The casters of our cart come off by hand for packing. Each is bolted to a part that slides into a receiver under the cart; please design that part, 2,000 a year.

Origin under the cart's floor, on the caster's axis; it slides in toward +y. The receiver runs from y = −43 to 35. Its T-slot is 36 mm wide and central from z = −18 to −11, then x = −21 to 25 up to the roof at z = −6.

A stop screw's head, 8.5 mm across and 5 mm high, hangs from the roof at (0, 28). A sprung 7 mm latch pin stands at (16.5, 14), between z = −18.5 and −11.5. It gives way toward +x, 20° toward +y, and must snap in by itself.

The caster seats at z = −18 with an M10 bolt from below, reaching z = −7. Rigid casters also have a 4 mm pip at y = −11. Expect up to 1,100 N upward from the wheel, grit, and 0.2 to 0.6 mm of play across.

Wheel load should pass face to face, so the shoe fills the slot's height. Its top bears on the roof and its underside is flush with the receiver at z = −18. It is milled from 6061-T6 and anodised.

The head is 45.7 mm wide and 4.85 mm thick, and the neck is 35.7 mm wide. That gives 0.3 mm of play across and 0.15 mm upright, so grit does not jam it. The head is off centre like the slot, so the shoe enters one way only.

The nose is tapered over 12 mm and bevelled on top, to find the slot. On the latch's side the neck tapers by 5.5 mm, to x = 12.35. The pin's near edge is at 13.0, so the ramp pushes the pin aside until it drops into a 7.6 mm notch.

A 9 mm wide seat in the top, 6 mm deep, takes the stop screw's head and ends the travel. The M10 thread goes right through, and a 4.2 mm hole takes the pip.

CAD program (FreeCAD, mm):

```python
"""Caster shoe."""

import FreeCAD as App
import Part
from FreeCAD import Vector

RECEIVER_Y = (-43, 35)
RECEIVER_H = 18
ROOF = 6
NECK, TEE, TEE_H = 36, (-21, 25), 5  # a milled T-slot; its lips are unequal, so that a shoe goes in one way only
SHOE_PLAY, TAPER_L, TAPER, RAMP, BEVEL = 0.15, 12, 2, 5.5, 1.5  # the shoe's nose finds the slot and lifts the latch
STOP_SCREW = (0, 28)
LATCH_PIN = (16.5, 14)
PIN_D = 7
LATCH_WAY = 20
SPRING_SLOT = (PIN_D + 0.6, 7.2)
BOLT_D, PIP_D, PIP_Y = 10, 4, -11  # M10 for the bolt-hole casters, locating pip of the rigid fork


def shoe_outline(sides, ramp, z, height):
    """The shoe's head or neck, between the sides of the slot; ramp is the taper on the latch's side."""
    left, right, (tail, nose) = sides[0] + SHOE_PLAY, sides[1] - SHOE_PLAY, RECEIVER_Y
    points = [
        (left, tail),
        (right, tail),
        (right, nose - TAPER_L),
        (right - ramp, nose),
        (left + TAPER, nose),
        (left, nose - TAPER_L),
        (left, tail),
    ]
    wire = Part.makePolygon([Vector(x, y, z) for x, y in points])
    solid = Part.Face(wire).extrude(Vector(0, 0, height))
    corners = [e for e in solid.Edges if e.BoundBox.ZLength > height / 2]
    return solid.makeFillet(1, corners)


def latch_slot(length, width, height):
    """A slot along the way of the latch pin."""
    slot = Part.makeCylinder(width / 2, height).fuse(
        Part.makeBox(length, width, height, Vector(0, -width / 2, 0))
    )
    slot = slot.rotated(Vector(0, 0, 0), Vector(0, 0, 1), LATCH_WAY)
    return slot.translated(Vector(*LATCH_PIN, -RECEIVER_H))


NOTCH_W, SEAT_W, SEAT_DEPTH, SEAT_Y = SPRING_SLOT[0], 9, 6, STOP_SCREW[1] + 0.2
HEAD_H = TEE_H - SHOE_PLAY
NECK_H = RECEIVER_H - ROOF - HEAD_H

nose = RECEIVER_Y[1]
bevel = Part.Face(
    Part.makePolygon(
        [
            Vector(-NECK, nose + BEVEL, -ROOF),
            Vector(-NECK, nose, -ROOF + BEVEL),
            Vector(-NECK, nose - BEVEL, -ROOF),
            Vector(-NECK, nose, -ROOF - BEVEL),
            Vector(-NECK, nose + BEVEL, -ROOF),
        ]
    )
).extrude(Vector(2 * NECK, 0, 0))
head = shoe_outline(TEE, TAPER, -ROOF - HEAD_H, HEAD_H).cut(bevel)
neck = shoe_outline((-NECK / 2, NECK / 2), RAMP, -RECEIVER_H, NECK_H).cut(
    latch_slot(10, NOTCH_W, NECK_H)
)

# seat for the stop screw's head
seat_z = -ROOF - SEAT_DEPTH
seat = Part.makeCylinder(SEAT_W / 2, SEAT_DEPTH, Vector(0, SEAT_Y, seat_z)).fuse(
    Part.makeBox(SEAT_W, SEAT_W, SEAT_DEPTH, Vector(-SEAT_W / 2, SEAT_Y, seat_z))
)

bolt_hole = Part.makeCylinder(BOLT_D / 2, RECEIVER_H + 1, Vector(0, 0, -RECEIVER_H - 1))
pip_hole = Part.makeCylinder((PIP_D + 0.2) / 2, RECEIVER_H + 1, Vector(0, PIP_Y, -RECEIVER_H - 1))

shoe = head.fuse(neck).cut(seat).cut(bolt_hole).cut(pip_hole).removeSplitter()

result = shoe
Part.show(result)
```
